In a pulsed solenoid, a fixed core faces the moving plunger, completes the magnetic path into the yoke and backs up the return spring.

All distances are along the axis from the inner face of the yoke's 3 mm end plate.

- Yoke hole: 18.2 mm.
- Guide tube: 21 mm bore, ending at the inner face. It is rolled inward 0.5 mm over a width of 3 mm, centred 5 mm before that face, to hold the core.
- Plunger: 20.7 mm in diameter; its end comes to 16.5 mm before the inner face and must not strike.
- Spring: 14.5 mm outside; its fixed end must sit 16 mm beyond the inner face. It pushes with up to 400 N.
- Magnetic pull toward the plunger: over 550 N at the start and more as the gap closes; allow 1,500 N.
- Air ahead of the fast plunger must escape.
- The core goes in from the plate's inner side; behind the plate there is free room.
- 3,000 a year.

Everything is round and on one axis, so this is a turned part. Low-carbon free-cutting steel carries flux well and machines quickly.

The body is 20.95 mm in diameter and 15.5 mm long, so it fills the tube and stops 1 mm short of the plunger. Behind it an 18 mm spigot passes through the yoke. The shoulder between them takes the spring's 400 N on the inner face; an 18 mm retaining ring in a 17 mm groove behind the plate takes the magnetic pull. The groove is 1.5 mm wide, which leaves the 1.2 mm ring 0.3 mm of room: 3 mm sheet can be about 0.15 mm too thick, and a 1.3 mm groove, with only 0.1 mm of room, would then keep the ring out. Behind thin sheet the core can shift by up to about 0.5 mm, half of its gap to the plunger.

The spring's seat lies beyond the yoke, so a 15 mm pocket runs 31.5 mm deep, through the body and into the spigot. It leaves a 2 mm floor and a 1 mm wall under the ring's groove: 1,500 N over that wall is only about 30 MPa.

A groove 3 mm wide and 0.5 mm deep receives the rolled tube. A 3 mm hole in the floor vents the air. Zinc plating keeps rust off.

The part in OpenSCAD (millimetres):

```openscad
// Stub core. A vent lets out the air that the plunger drives before it.
// z = 0 is the face toward the plunger; the inner face of the yoke's end plate is at z = 15.5.
// Names that end in _Y hold places along the solenoid's axis, on a scale where that inner face is at 126.

$fn = 96;

PLATE = 3;
RUN = 0.05;  // taken off a journal
CHAMFER = 0.5;
YOKE_Y = [67, 129];
TUBE_BORE = 21;
STUB_Y = 110.5;
STUB_POCKET = 31.5;  // most of the spring lies in the stub core, and leaves the plunger solid where the yoke's flux enters it
STUB_SPIGOT = [18, 18];  // diameter, length
STUB_VENT = 3;
STUB_RING = [17, 22, 1.2, 3];  // DIN 471 for 18: groove, outside, thickness, gap
STUB_RING_PLAY = 0.3;  // lets the ring in behind a plate that is 0.15 too thick
STUB_L = YOKE_Y[1] - PLATE - STUB_Y;
CRIMP_Y = 121;  // the tube is rolled into a groove of the stub core
CRIMP_W = 3;
CRIMP_DEPTH = 0.5;
POCKET_D = 15;
eps = 0.01;

// A groove round the z axis, from z up.
module groove(z, root, width) {
    translate([0, 0, z])
        difference() {
            cylinder(r = root, h = width);
            translate([0, 0, -eps])
                cylinder(d = root, h = width + 2 * eps);
        }
}

module blank() {
    r = (TUBE_BORE - RUN) / 2;
    spigot_r = STUB_SPIGOT[0] / 2;
    top = STUB_L + STUB_SPIGOT[1];
    rotate_extrude()
        polygon([
            [0, 0],
            [r - CHAMFER, 0],
            [r, CHAMFER],
            [r, STUB_L],
            [spigot_r, STUB_L],
            [spigot_r, top - CHAMFER],
            [spigot_r - CHAMFER, top],
            [0, top]
        ]);
}

difference() {
    blank();
    translate([0, 0, -eps])
        cylinder(d = POCKET_D, h = STUB_POCKET + eps);
    translate([0, 0, -eps])
        cylinder(d = STUB_VENT, h = STUB_L + STUB_SPIGOT[1] + 2 * eps);
    groove(CRIMP_Y - STUB_Y - CRIMP_W / 2, TUBE_BORE - 2 * CRIMP_DEPTH, CRIMP_W);
    groove(STUB_L + PLATE, STUB_RING[0], STUB_RING[2] + STUB_RING_PLAY);  // DIN 471
}
```
